A bought M23 signal connector has to sit on a motor's rear shield, but its small flange doesn't suit the shield's threads. Please design the piece between them, for 3,000 motors a year.

Datum is the connector's axis on the shield's seat. Below: a flat seat with a 14 mm hole for eight signal leads and two M4 threads 21 mm to either side, across the motor. The M4 × 16 screws have 8 mm heads and should enter the shield by about 8 mm, through a gasket 1.2 mm thick. Above: the connector's flange, 25 mm square, with four M2.5 × 8 screws on a 19.8 mm square, which reach 5.2 mm below its gasket. A wall stands 13.5 mm in front of the axis. The motor is hosed, and fitters pull on the cable.

Two screw patterns have to be joined in one flat piece, so I mill it from 6061 bar; its few holes and plain outline don't call for a mould.

It is 7 mm thick. The M2.5 screws get their full 5.2 mm, and the M4 screws still enter the shield by 16 − 7 − 1.2 = 7.8 mm.

Along the motor it is 26 mm wide, just more than the flange and 0.5 mm short of the wall. Across the motor it runs out to a point on each side, about 51 mm over the rounded tips. Each tip has a 4.5 mm radius about its M4 screw, so the 8 mm head is fully supported. The heads stay 4.5 mm clear of the connector's flange, so the connector can come off alone or together with the spacer.

The middle hole is 14 mm, the same as the seat's, so the leads meet no step.

The part in CadQuery (millimetres):

```python
"""Connector spacer. Origin on the connector's axis at the spacer's underside, 1.2 mm (the gasket) above the shield's seat; x along the motor, y across it, z up."""

import cadquery as cq

CLEAR = {2.5: 2.9, 3: 3.4, 4: 4.5, 5: 5.5, 6: 6.6, 10: 11}
SEAT_HOLE_D = 14
FOOT_HOLES = 19.8
SPACER_W = 26
SPACER_L = 56
SPACER_H = 7
SPACER_TIP = 4.5
SPACER_FIX = 21

SPACER_SCREWS = [(0, side * SPACER_FIX) for side in (-1, 1)]

half = SPACER_W / 2
spacer = (
    cq.Workplane("XY")
    .polyline([(half, -half), (half, half), (0, SPACER_L / 2), (-half, half), (-half, -half), (0, -SPACER_L / 2)])
    .close()
    .extrude(SPACER_H)
    .edges("|Z")
    .fillet(SPACER_TIP)
    .faces(">Z")
    .workplane(origin=(0, 0, SPACER_H))
    .hole(SEAT_HOLE_D)
    .pushPoints(SPACER_SCREWS)
    .hole(CLEAR[4])
    .rarray(FOOT_HOLES, FOOT_HOLES, 2, 2)
    .hole(2.5)
)

result = spacer
```
